The tilting cradle of a drum cooker needs a front member that joins its two side walls and carries the drum's mouth. Each side wall is hollow, from x 132 to 151 mm either side of the drum's axis; its front edge stands 31.5 behind the mouth, and turns through a 60.5 radius into a bottom edge 212.5 below the axis. The hollow is open below, and is to be closed until 280 behind the mouth; the last 75 stay open, so that air enters and water leaves. A ring of 264 outside diameter, coaxial with the drum, runs from 30 to 60 behind the mouth and is welded to the new part; two roller posts with 8 mm studs sit 145 from the axis, 45° below level, carry about 100 N each, and need 0.5 of adjustment all round. A splash apron hangs from M4 studs at x ±115, 141 below the axis. Flames rise between the side walls and must have a free way. Quantity: 600 a year.

One piece of 1.5 mm 304 does both jobs: it ties the side walls at the front, and closes their hollow undersides. It is laser-cut, its two legs are rolled, and it is then brushed.

The upper edge is a saddle of 132 mm radius, which fits the ring and gives its weld a full half circle. Below it, a window 264 mm wide starts 149 mm under the axis and runs on through the bottom. What remains there is two legs, each 19 mm wide, exactly the hollow of a side wall. They follow the walls' edge with a 62 mm outside radius, and the flames pass between them.

Between saddle and window a 17 mm band is left at the middle; the apron's two studs are pressed in near its ends. Their centres are 8 mm from the window's edge; a pressed-in M4 stud needs about 7.2 mm, or the edge bulges and the stud holds poorly. A 15 mm band would leave them only 6 mm. The roller posts get 9 mm holes for their 8 mm studs, which gives the adjustment asked for. From each hole to the saddle there are 8.5 mm of metal.

CAD program (build123d, mm):

```python
"""Front plate. Its two legs are rolled round the front corners of the side walls (cheeks) and close them from below.
The origin is on the drum's axis in its mouth; y points up, and z out of the mouth, so that all behind the mouth has negative z."""

from math import cos, radians, sin, tan
from build123d import *

EDGE_BREAK = 0.2  # brushed onto the cut edges that a hand meets
DRUM_R = 128
DRUM_L = 300
RIM_T = 3
CHEEK_X = 151
LINER_X = 132
CHEEK_H = 214
FRONT_S, FRONT_T, FRONT_LOW, HORN_R = -30, 1.5, 149, 62  # the window starts 8 below the apron's studs, which need 7.2 to an edge
BACK_S = -DRUM_L - 55
HEEL_L = 75  # the legs end this far before the side walls' rear end, which stays open below: air enters and water leaves
APRON_STUD = (115, -141)
ROLLER_D = 28
ROLLER_ANGLES = (225, 315)
ROLLER_R = DRUM_R + RIM_T + ROLLER_D / 2
STUD_HOLE = 4


def polar(radius, angle):
    return radius * cos(radians(angle)), radius * sin(radians(angle))


def rounded_line(corners, radii):
    """The straights and arcs through corners; each inner corner has its radius."""
    edges, here = [], corners[0]
    for before, corner, after, radius in zip(corners, corners[1:], corners[2:], radii):
        come, go = (corner - before).normalized(), (after - corner).normalized()
        back = radius * tan(radians(come.get_angle(go)) / 2)
        edges.append(Edge.make_line(here, corner - come * back))
        here = corner + go * back
        if radius:
            edges.append(Edge.make_tangent_arc(corner - come * back, come, here))
    return edges + [Edge.make_line(here, corners[-1])]


def folded(corners, t, plane):
    """The section of a folded sheet. One face runs through corners (u, v) or (u, v, inside radius), and the metal lies to its left."""
    points = [Vector(*c[:2]) for c in corners]
    left = [Vector(a.Y - b.Y, b.X - a.X).normalized() for a, b in zip(points, points[1:])]
    inside = [c[2] if len(c) > 2 else t for c in corners[1:-1]]
    turns_left = [a.cross(b).Z > 0 for a, b in zip(left, left[1:])]
    mitres = [left[0], *((a + b) / (1 + a.dot(b)) for a, b in zip(left, left[1:])), left[-1]]
    others = [p + m * t for p, m in zip(points, mitres)]
    near = rounded_line(points, [r + t * turn for r, turn in zip(inside, turns_left)])
    far = rounded_line(others, [r + t * (not turn) for r, turn in zip(inside, turns_left)])
    return plane * Face(Wire([*near, Edge.make_line(points[-1], others[-1]), *far[::-1], Edge.make_line(others[0], points[0])]))


def break_edges(sheet, t, size):
    """Breaks the outline and the openings of the sheet being built on both its faces; round holes stay. A size of 0 leaves it as cut."""
    through = {edge for edge in sheet.edges().filter_by(GeomType.LINE) if abs(edge.length - t) < 0.01}
    cut_faces = [face for face in sheet.faces() if through & set(face.edges())]
    if size:
        chamfer([edge for face in cut_faces for edge in face.edges() if edge not in through and not edge.is_closed], size)


ROLLERS = [polar(ROLLER_R, a) for a in ROLLER_ANGLES]
APRON_STUDS = [(x * APRON_STUD[0], APRON_STUD[1]) for x in (-1, 1)]
edge_break = EDGE_BREAK

with BuildPart() as plate:
    extrude(folded([(0, FRONT_S), (-CHEEK_H, FRONT_S, HORN_R - FRONT_T), (-CHEEK_H, BACK_S + HEEL_L)], FRONT_T, Plane.YZ), CHEEK_X, both=True)
    with BuildSketch():
        Circle(LINER_X)
        with Locations((0, -FRONT_LOW - CHEEK_H / 2)):
            RectangleRounded(2 * LINER_X, CHEEK_H, 2)
        with Locations(*ROLLERS):
            Circle(4.5)
        with Locations(*APRON_STUDS):
            Circle(STUD_HOLE / 2)
    extrude(amount=BACK_S, mode=Mode.SUBTRACT)
    break_edges(plate, FRONT_T, edge_break)

result = plate.part
```
